Chips from a mitre saw's blade fly up a duct and leave through an opening in the roof of the head. This part leads them into a bag or hose.

- Datum: the centre of the roof opening, which is 35 mm long and 22 wide. The roof is 44 mm wide and falls 1° from its middle line to each side; it is free for 50 mm behind the datum and 60 in front.
- Two M4 threads in the roof, 22.5 mm in front of the datum, 16 to each side.
- The bag or hose has a rubber cuff of 30 mm bore. It must push on by hand, stay on when the head drops, and lead off upward to the rear.
- A full bag weighs about 0.5 kg.
- Chips must not lodge in the passage.
- 20,000 a year.

A short inclined pipe on a thin foot, its underside shaped to the roof's 1° fall, is a natural moulding. In PA6-GF30 it carries the bag and stands chips, and a slide forms the bore.

The pipe leans back at 35° to the roof. The bore is 25 mm at the outlet and widens slightly toward the roof, so the core pulls out toward the foot. It is straight, with no bend for chips to lodge in.

The cuff seat is 30 mm across, with three ridges 1 mm high. The rubber stretches over them and grips. A 33 mm shoulder behind them stops the cuff.

The foot is a 2.5 mm plate, 63 × 42 mm, that covers the opening all round and stays within the roof. Two 4.5 mm holes take the screws on either side of the pipe's lower end, where a driver reaches them. At the rear edge a 3 mm rib props the pipe on the foot, because that is the end from which the bag hangs.

The model, in CadQuery:

```python
"""Dust port.

It is built in place on the head: x to the front, z up, the centre of the roof opening at (70.5, 0, 26).
The finished port is then moved: its origin is the centre of the outlet, and x runs down the bore.
"""

from math import radians, tan
import cadquery as cq

SKIN = 2.5
ARM_TOP = 26
PORT_AT, PORT_SLOPE, PORT_D = (33, 54), 35, 30
DRAFT = 1

PORT = cq.Location((PORT_AT[0], 0, PORT_AT[1]), (0, 1, 0), PORT_SLOPE)
PORT_SCREWS = [(93, s * 16) for s in (-1, 1)]


def port_core():
    """The bore of the dust port and the roof that it sits on, both in place on the head."""
    r = PORT_D / 2 - 2.5
    bore = cq.Solid.makeCone(r, r + 80 * tan(radians(0.7)), 80, cq.Vector(0, 0, 0), cq.Vector(1, 0, 0))
    roof = (
        cq.Workplane("XZ")
        .moveTo(20, -20)
        .rect(110, ARM_TOP + 20, centered=False)
        .extrude(30, both=True, taper=DRAFT)
    )
    return bore.moved(PORT), roof


def make_dust_port():
    r = PORT_D / 2
    ridges = [(z + dz, r + dr) for z in (0, 5, 10) for dr, dz in ((0, 0), (1, 0.6), (1, 2.4), (0, 3))]
    tube = (
        cq.Workplane(cq.Plane(PORT))
        .polyline([(0, 0), *ridges, (15, r), (16, r + 1.5), (38, r + 1.5), (74, r + 0.5), (74, 0)])
        .close()
        .revolve(360, (0, 0, 0), (1, 0, 0))
    )
    flange = (
        cq.Workplane("XZ")
        .moveTo(37, ARM_TOP - 1)
        .rect(63, SKIN + 1, centered=False)
        .extrude(21, both=True, taper=DRAFT)
    )
    rib = (
        cq.Workplane("XZ")
        .polyline([(37, ARM_TOP + 1), (48, ARM_TOP + 1), (37, 35)])
        .close()
        .extrude(1.5, both=True, taper=DRAFT)
    )
    screws = (
        cq.Workplane("XY", origin=(0, 0, ARM_TOP + 4))
        .pushPoints(PORT_SCREWS)
        .circle(4.5 / 2)
        .extrude(-7)
    )
    bore, roof = port_core()
    port = tube.union(flange).union(rib).cut(cq.Workplane(obj=bore)).cut(roof).cut(screws)
    return cq.Workplane(obj=port.val().moved(PORT.inverse))


result = make_dust_port()
```
